Under a drone's body hangs a bay for the battery, with a camera mount below. The pack must slide out at the tail while the camera stays on.

Datum: body underside, z = 0 at the centre, y to the tail.

- Fixing: M3 screws upward at (±61, ±42).
- Pack: 88 x 176 x 59 mm, 1.9 kg. The body stops it from rising.
- Camera mount: four dampers on a 64 mm square, M3 screws from inside, whose 1.65 mm heads must not touch the pack. Two safety cords, 1.2 mm thick, pass at (0, ±27) and (0, ±45).
- Camera: 1.2 kg. Landing loads are 2.5 g.
- Door: closes the tail at y = 94. It turns 180 degrees on a 2 x 40 mm pin, 5 mm behind the lower rear edge and 1 mm above it, and needs a stop.
- Room: motors end at x = ±54.5, y = 0, z = -20. Depth at most 85 mm.
- Rain, sun.
- 300 a year.

A thin tub with many small features calls for injection moulding, in ASA for the sun, with 2 mm walls. It is 106 mm wide, 188 long and 65 deep. The sides lean 2.5 degrees for release, which leaves about 2 mm to the motors. The core also forms the open tail.

Four runners, 2.2 mm high, carry the pack, so it slides on narrow lines. Ribs 24 mm high guide its sides with 0.6 mm of play a side at their tops, which their draft narrows to 0.37 mm at the pack's underside, and two more stop it at the front.

The damper screws sit in dimples sunk 2 mm into the floor, which keeps their heads below the runners. On landing, pack and camera together pull 3.1 x 9.81 x 2.5 = 76 N, shared by four ears 3 mm thick.

Two lugs at the tail hold the door pin with a light press, and their backs stop the open door. Their cross hole is drilled in a jig.

The part in CadQuery (millimetres):

```python
"""Belly box. The battery's bay. It stays screwed to the frame, carries the payload mount, and has a door at its tail."""

from math import radians, tan
import cadquery as cq

DRAFT = 1
PIN_DRAFT = 0.6
WALL = 2
BOX_W, BOX_L, BOX_H, BOX_CORNER, BOX_EDGE, BOX_DRAFT = 106, 188, 65, 16, 8, 2.5
BOX_EARS, EAR_D, EAR_T = [(x, y) for x in (-61, 61) for y in (-42, 42)], 18, 3
BATTERY = (88, 176, 59)
BATTERY_Y = 1.5
BATTERY_PLAY = 0.6
RUNNERS, RUNNER_H, RIB_T, RIB_H, SIDE_RIBS, FRONT_RIBS = (-38, -14, 14, 38), 2.2, 1, 24, (-60, 0, 60), (-26, 26)
DOOR_PIN_D = 2
DOOR_PIN_L = 40
DOOR_GRIP = 0.05
DOOR_AXIS = (5, 1)
DOOR_LUG_T = 3.5
DOOR_LUG_R = 3
DOOR_STOP = 6
DAMPER_SQUARE = 64
DIMPLE_D, DIMPLE_DEEP = 7, 2  # the dampers' screw heads are sunk in the box's floor, away from the pack
TETHER_Y, TETHER_HOLE = (27, 45), 2.5  # two safety cords catch the payload if a damper tears
M3_HOLE = 3.4


def square(side, other=None):
    return [(x * side / 2, y * (other or side) / 2) for x in (-1, 1) for y in (-1, 1)]


def peg(d, start, end, draft=PIN_DRAFT):
    """A moulded boss or core pin, d across at height start; a positive draft narrows it toward end."""
    end_r = d / 2 - abs(end - start) * tan(radians(draft))
    return (
        cq.Workplane("XZ")
        .polyline([(0, start), (d / 2, start), (end_r, end), (0, end)])
        .close()
        .revolve(360, (0, 0, 0), (0, 1, 0))
    )


def box_body(wall=0):
    """The belly box as a closed tub, before its tail is cut open."""
    plan = (
        cq.Sketch()
        .rect(BOX_W - 2 * wall, BOX_L + 2 * BOX_CORNER - 2 * wall)
        .vertices()
        .fillet(BOX_CORNER - wall)
    )
    return (
        cq.Workplane(origin=(0, BOX_CORNER, 0))
        .placeSketch(plan)
        .extrude(wall - BOX_H, taper=BOX_DRAFT)
        .faces("<Z")
        .edges()
        .fillet(BOX_EDGE - wall)
    )


BOX_END = cq.Location((0, BOX_L / 2, -BOX_H), (1, 0, 0), DRAFT)  # on the rear edge of the box's underside, leaning with its open end
DOOR_LUG_X = (DOOR_PIN_L - DOOR_LUG_T) / 2


def rib(length, high, at, turn):
    """A drafted rib that stands on the box's floor, along X of its place."""
    grow = (high + 0.5) * tan(radians(PIN_DRAFT))
    return (
        cq.Workplane(origin=(length / 2, 0, WALL - BOX_H - 0.5))
        .rect(length + 2 * grow, RIB_T + 2 * grow)
        .extrude(high + 0.5, taper=PIN_DRAFT)
        .rotate((0, 0, 0), (0, 0, 1), turn)
        .translate((*at, 0))
    )


side, front = BATTERY[0] / 2 + BATTERY_PLAY, BATTERY_Y - BATTERY[1] / 2 - RIB_H * tan(radians(PIN_DRAFT))
ribs = cq.Workplane()
for x in RUNNERS:
    ribs = ribs.union(rib(BOX_L, RUNNER_H, (x, -BOX_L / 2), 90))
for s in (-1, 1):
    for y in SIDE_RIBS:
        ribs = ribs.union(rib(BOX_CORNER, RIB_H, (s * side, y), 90 - s * 90))
for x in FRONT_RIBS:
    ribs = ribs.union(rib(BOX_CORNER, RIB_H, (x, front + 0.1), -90))
ribs = ribs.intersect(box_body(WALL / 2))

ears = (
    cq.Workplane()
    .pushPoints([(0, y) for y in sorted({y for _, y in BOX_EARS})])
    .slot2D(2 * BOX_EARS[-1][0] + EAR_D, EAR_D)
    .extrude(-EAR_T, taper=DRAFT)
)
box = box_body().union(ears)
for x, y in square(DAMPER_SQUARE):
    box = box.union(peg(DIMPLE_D + 2 * WALL, -BOX_H - DIMPLE_DEEP, WALL / 2 - BOX_H, -DRAFT).translate((x, y, 0)))
    box = box.cut(peg(DIMPLE_D, WALL - BOX_H - DIMPLE_DEEP, 0, -DRAFT).translate((x, y, 0)))
box = box.cut(box_body(WALL)).union(ribs)

tail = cq.Workplane().box(2 * BOX_L, BOX_L, 2 * BOX_L, centered=(True, False, True))
box = box.cut(cq.Workplane(obj=tail.val().moved(BOX_END)))

# the lugs carry the door's pin, and their backs stop the open door
for height in (DOOR_AXIS[1] + DOOR_LUG_R, DOOR_AXIS[1] - DOOR_STOP):
    box = box.union(
        cq.Workplane(origin=(0, BOX_L / 2, -BOX_H))
        .rarray(2 * DOOR_LUG_X, 1, 2, 1)
        .rect(DOOR_LUG_T, 2 * (DOOR_AXIS[0] + DOOR_LUG_R))
        .extrude(height, taper=PIN_DRAFT)
    )

screws = (
    cq.Workplane()
    .pushPoints(BOX_EARS + square(DAMPER_SQUARE))
    .circle(M3_HOLE / 2)
    .extrude(-BOX_H - DIMPLE_DEEP)
)
tethers = (
    cq.Workplane()
    .pushPoints([(0, s * y) for s in (-1, 1) for y in TETHER_Y])
    .circle(TETHER_HOLE / 2)
    .extrude(-BOX_H - DIMPLE_DEEP)
)
pin = (
    cq.Workplane("YZ")
    .center(*DOOR_AXIS)
    .circle((DOOR_PIN_D - DOOR_GRIP) / 2)
    .extrude(BOX_W / 2, both=True)
)
box = box.cut(screws).cut(tethers).cut(cq.Workplane(obj=pin.val().moved(BOX_END)))

result = box
```
